A robot finger bends when a nut on a self-locking screw pulls its crank. This part links the two.
- Two hardened dowels, both 2.015 mm: one in the nut, one in the crank. They turn in the part under grease.
- While it pulls, their centres are 14.0 mm apart.
- Each sits across a slot 2.2 mm wide, and the part must enter both slots.
- Worst pull: 1,640 N, standing still.
- Somebody may push the finger closed from behind while the nut stays locked. The dowels then come within 4.2 mm of each other, and the part must not resist.
- Four to a hand, 800 a year.

A rod with two holes would jam against the locked nut when the finger is pushed. This one has a hole at the crank and a long slot at the nut, so it can only pull. The slot lets the dowels close up to 3.9 mm, a little less than the 4.2 mm asked.

It is a flat piece, so I laser-cut it from 2 mm full-hard spring strip, which has 0.2 mm of side play in the slots. The crank hole is reamed to 2.05 mm.

The body is 4.6 mm wide and the slot 2.2, which leaves two rails of 1.2 mm. They are the smallest section in tension: 1,640 / (2 × 1.2 × 2) = 342 MPa, well within full-hard strip. Beyond the slot's end stands a wall of 1.5 mm, and 1.9 mm remain between slot and hole.

The part in build123d (millimetres):

```python
"""Drive rod."""

from build123d import *

CUT = Mode.SUBTRACT
PIN_RUN = 2.05
LINK_T = 2
ROD_L, ROD_R, FOLD, FOLD_SLOT = 14, 2.3, 9.9, 2.2  # the rod only pulls: its slot lets a finger that is pushed from behind fold right in

with BuildPart() as rod:
    with BuildSketch():
        SlotCenterPoint((0, -ROD_L / 2 - 0.1), (0, 0), 2 * ROD_R)
        Circle(PIN_RUN / 2, mode=CUT)
        with Locations((0, (FOLD + FOLD_SLOT - PIN_RUN) / 2 - ROD_L)):
            SlotCenterToCenter(FOLD, FOLD_SLOT, 90, mode=CUT)
    extrude(amount=LINK_T)

result = rod.part
```
